A filled telecom power system of 424 N hangs in a 19-inch cabinet by two ears, and this is the left one, 2,000 a year. With y from the system's middle, z from its underside and x from its front plane (negative rearwards), the system's left wall is at y -221 and has M4 nuts at x -60.5, z 8.5, 112.5, 141, 168.5, 213, 230.8 and 344.3. The rack is standard: M6 holes in a column at y -232.55, 482.6 mm over both ears, 8U of height, 450 mm between the posts. The ear's front face stands at x -36, the centre of gravity lies about 140 mm behind it, and the site's earth cable lands on an M6 stud on its front.

Half the weight, 212 N acting 140 mm back, is about 30 N·m. The rear wants to sink, which presses the ear's top on the post and draws its lower end off it; rack holes 311 mm apart turn that into 95 N of pull at the bottom screw. The screw sits 9.5 mm outside the leg, so the flange sees about 0.9 N·m. Spread over 40 mm of 2 mm sheet, that is 34 MPa, so 2 mm galvanised steel is enough.

An L does the job: a 31 mm leg along the wall and a flange out to 241.3 mm, the full 354.8 mm high, so one piece ties all the tiers together. Seven countersunk holes keep the M4 heads flush between the posts. Four slots of 8.5 x 6.8 mm allow for the spread of rack columns.

A 6 mm hole at z 115 takes the earth stud, in the hole column but between rack screws. The blank is laser cut and bent, then countersunk in a jig and powder coated.

The part in CadQuery (millimetres):

```python
"""Left ear."""

import cadquery as cq

U = 44.45
HEIGHT = 8 * U - 0.8  # rack 19, 8U: 3U + 1U + 1U + 3U
HALF = 221  # middle to the outside of the walls
T_CASE = 1.5
T_EAR = 2
HEAD = {3: 5.6, 4: 7.5}  # countersunk heads, undercut for thin sheet
STUD_D = 6
CASE_H = 131
DC_Z = HEIGHT - T_CASE - CASE_H
SHELF_Z = [CASE_H + T_EAR + n * U for n in range(2)]
LOW = 8.5
AC_TIE_Z, DC_TOP_Z = 112.5, 122
RACK_HALF, RACK_HOLE_Y, RACK_SLOT = 482.6 / 2, 465.1 / 2, (8.5, 6.8)  # rack 19, IEC 60297
RACK_HOLE_Z = [n * U + z - 0.4 for n, z in ((0, 22.23), (3, 6.35), (5, 6.35), (7, 22.23))]
EAR_FRONT, EAR_REAR, EAR_SCREW_X = -36, -67, -60.5
SHELF_SCREW_Z = (8, 35.5)
STRAP_SCREW_Z = [AC_TIE_Z, *[z + SHELF_SCREW_Z[1] for z in SHELF_Z], DC_Z + LOW]
EAR_SCREW_Z = [LOW, SHELF_Z[0] + SHELF_SCREW_Z[0], *STRAP_SCREW_Z, DC_Z + DC_TOP_Z]
EAR_STUD_Z = 115


def sunk_hole(thread, t):
    return round(max(thread + 0.5, HEAD[thread] - 1.4 * t), 1)


t = T_EAR
face = cq.Workplane("YZ", origin=(EAR_FRONT, 0, 0))
leg = cq.Workplane("XZ", origin=(0, -(HALF + t), 0))

# Folded sheet: the leg along the wall and the flange on the rack
ear = (
    cq.Workplane("XY")
    .polyline(
        [
            (EAR_REAR, -HALF),
            (EAR_FRONT, -HALF),
            (EAR_FRONT, -RACK_HALF),
            (EAR_FRONT - t, -RACK_HALF),
            (EAR_FRONT - t, -HALF - t),
            (EAR_REAR, -HALF - t),
        ]
    )
    .close()
    .extrude(HEIGHT)
    .edges(cq.selectors.NearestToPointSelector((EAR_FRONT - t, -HALF - t, HEIGHT / 2)))
    .fillet(t)
    .edges(cq.selectors.NearestToPointSelector((EAR_FRONT, -HALF, HEIGHT / 2)))
    .fillet(2 * t)
    .edges("|X and <Y")
    .fillet(2)
)

# Rack slots and the stud hole in the flange
ear = (
    ear.copyWorkplane(face)
    .pushPoints([(-RACK_HOLE_Y, z) for z in RACK_HOLE_Z])
    .slot2D(*RACK_SLOT)
    .cutBlind(-t)
    .copyWorkplane(face)
    .pushPoints([(-RACK_HOLE_Y, EAR_STUD_Z)])
    .hole(STUD_D, t)
)

# Countersunk screws in the leg
ear = (
    ear.copyWorkplane(leg)
    .pushPoints([(EAR_SCREW_X, z) for z in EAR_SCREW_Z])
    .cskHole(sunk_hole(4, t), HEAD[4], 90)
)

result = ear
```
